- Clamps the outer ring of a servo motor's rear bearing against 100 N along the shaft, and keeps loose leads off the turning shaft.
- Datum: the bearing's front face, distances forward.
- Bearing: 32 mm outside; only its outer ring, beyond radius 13.3, may be touched. Its seat opens in a wall at 4.0.
- Four M3 screws come through that wall from behind, at radius 22, and reach 10.0.
- Shaft: 19 mm, turning at 3,400 rpm.
- Leads lie in loops round the shaft: those 1.8 mm thick outside radius 21, from 10.4 forward; those 1.4 mm thick outside radius 26 near the wall.
- A fixed circuit board with a 42 mm bore stands from 29.4 to 31. No lead may slip through beside the shaft there.
- A 40 mm ring on the shaft turns from 36.3 forward.
- 400 needed a year, working at up to 120 °C.

One turned piece does both jobs, which saves a separate guard and its fixing. It is cut from 6061 bar, spigot and flange first and then the tube, and four holes are drilled and tapped M3.

The spigot is 31.9 mm outside and 27 inside, so it presses on the outer ring alone. It is 4.2 long in a seat 4.0 deep. The 0.2 gap left under the flange is there so that the screws clamp the bearing and not the wall, but at the general limits of ISO 2768-m it can close. The bearing may be 0.12 narrow, its seat, 13 deep from wall to shoulder, 0.2 too deep and the spigot 0.1 short: 0.42 in all, which leaves the bearing 0.22 loose. Before the parts are made, the spigot's length must be set to 4.2 +0.05/0 and the seat's full depth to 13 0/-0.05; then at least 0.08 of the gap remains.

The flange is 51 mm wide, inside the thinner leads, and 6 thick. It ends at 10.2, just behind the thicker leads, and gives the screws 5.8 mm of thread.

The guard tube has a 1.5 mm wall and is 39.5 outside. In the board's bore that leaves 1.25 mm a side, less than the thinnest loose lead. Its mouth lies at 34: 3 mm past the board and 2.3 short of the turning ring.

The part in build123d (millimetres):

```python
"""Bearing cap. Guard tube, flange and spigot; z = 0 is the tube's mouth, and z points back to the bearing, whose front face is at z = 34.

A station (..._AT) is a distance behind the motor's flange face.
"""

import math
from build123d import *

LEAD_IN = 0.5
REAR_BEARING = (15, 32, 9)  # 6002, clamped by the bearing cap
REAR_BEARING_AT = 122
BRAKE_PILOT_D = 27
REAR_WALL_AT = 118
CAP_D, CAP_T, CAP_GAP, CAP_PLAY = 51, 6, 0.2, 0.1  # the gap under its flange puts the screws' force on the outer ring
CAP_FLANGE_AT = REAR_WALL_AT - CAP_GAP - CAP_T
CAP_SCREW_R = 22
GUARD_D, GUARD_WALL, GUARD_AT = 39.5, 1.5, 88  # it passes through the star board, with a gap narrower than any lead there


def polar(radius, degrees):
    return radius * math.cos(math.radians(degrees)), radius * math.sin(math.radians(degrees))


CAP_SCREWS = [polar(CAP_SCREW_R, 90 * k) for k in range(4)]


def half_section(points):
    """A closed profile, ready to be revolved about z."""
    with BuildSketch(Plane.XZ) as section:
        with BuildLine():
            Polyline(*points, close=True)
        make_face()
    return section.sketch


def bore(d, depth):
    """A hole from each current location downward."""
    Cylinder(d / 2, depth, align=(Align.CENTER, Align.CENTER, Align.MAX), mode=Mode.SUBTRACT)


CAP_L, CAP_SPIGOT_R = REAR_BEARING_AT - GUARD_AT, (REAR_BEARING[1] - CAP_PLAY) / 2
GUARD_L, GUARD_BORE_R = CAP_FLANGE_AT - GUARD_AT, GUARD_D / 2 - GUARD_WALL
CAP_FRONT = [(GUARD_D / 2 - LEAD_IN, 0), (GUARD_D / 2, LEAD_IN), (GUARD_D / 2, GUARD_L), (CAP_D / 2 - LEAD_IN, GUARD_L), (CAP_D / 2, GUARD_L + LEAD_IN)]
CAP_REAR = [(CAP_SPIGOT_R - 0.3, CAP_L), (CAP_SPIGOT_R, CAP_L - 0.3), (CAP_SPIGOT_R, GUARD_L + CAP_T), (CAP_D / 2, GUARD_L + CAP_T)]
CAP_BORE = [(GUARD_BORE_R, 0), (GUARD_BORE_R, GUARD_L), (BRAKE_PILOT_D / 2, GUARD_L), (BRAKE_PILOT_D / 2, CAP_L)]

with BuildPart() as cap:
    revolve(half_section(CAP_FRONT + CAP_REAR[::-1] + CAP_BORE[::-1]), Axis.Z)
    with Locations(Plane.XY.offset(GUARD_L + CAP_T)), Locations(*CAP_SCREWS):
        bore(3, CAP_T)  # M3 through

result = cap.part
```
